A prosthetic knee is switched on and off through its side cover, and rain must not follow the finger in. Datum is the floor of a round recess, 15.4 mm across, in the cover's outside. An 11 mm hole goes through that floor, which is 2.1 mm thick. Below it, 5.9 mm from the datum, lies a thin metal lid with a 7 mm hole on the same axis. The switch's top is 13 mm below the datum; it must not be touched at rest, and it clicks within a short stroke. The button may stand up to 4 mm above the datum. It has to go in from outside, with the cover already on. We use 3,000 a year.

One rubber part can be button, return spring and seal, so this is a pressed EPDM grommet. Its 15 mm head covers the hole. The 11.4 mm neck is squeezed by 0.4 mm in the 11 mm hole, and a 12.4 mm barb snaps behind the floor and grips it with 0.2 mm of squeeze. The middle of the head is a membrane, 1.1 mm thick at its groove, which gives under a finger and springs back. It carries a stem that narrows to 4.2 mm and ends 12.4 mm below the datum, so 0.6 mm of gap keeps the switch free at rest. Below the barb a skirt with a 1 mm wall reaches to the metal lid and is pressed 0.8 mm onto it. Water that gets between cover and lid therefore stays out of the lid's hole.

CAD program (CadQuery, mm):

```python
"""Side button. A grommet with a barb, whose head is a membrane that carries the stem, and whose skirt seals on the lid."""

import cadquery as cq

BUTTON_X = 32.6
BUTTON_D = 15
BUTTON_NECK, BUTTON_WALL, BUTTON_GAP, SKIRT_SQUEEZE, GROMMET_GRIP = 11, 2.1, 0.6, 0.8, 0.2
FORK_OUT = 26
LID_T = 0.4
LID_GASKET_T = 0.3
LID_X = FORK_OUT + LID_GASKET_T + LID_T
BOARD_X = 5
BOARD_T = 1.6
SWITCH_H = 13

r, neck, stem = BUTTON_D / 2, BUTTON_NECK / 2, BOARD_X + BOARD_T + SWITCH_H + BUTTON_GAP - BUTTON_X
skirt = LID_X - SKIRT_SQUEEZE - BUTTON_X

result = (
    cq.Workplane("XZ")
    .moveTo(0, stem)
    .lineTo(2.1, stem)
    .lineTo(2.5, 0.6)
    .lineTo(neck - 1.2, 0.6)
    .lineTo(neck - 1.2, skirt)
    .lineTo(neck - 0.2, skirt)
    .lineTo(neck - 0.2, -1.2 - BUTTON_WALL)
    .lineTo(neck + 0.7, -0.3 - BUTTON_WALL)
    .lineTo(neck + 0.7, GROMMET_GRIP - BUTTON_WALL)
    .lineTo(neck + GROMMET_GRIP, GROMMET_GRIP - BUTTON_WALL)
    .lineTo(neck + GROMMET_GRIP, 0)
    .lineTo(r, 0)
    .lineTo(r, 1.4)
    .radiusArc((r - 2, 2.2), -4)
    .lineTo(r - 2.8, 1.7)
    .lineTo(r - 3.4, 1.7)
    .radiusArc((2, 2.3), -8)
    .lineTo(0, 2.3)
    .close()
    .revolve(360, (0, 0), (0, 1))
)
```
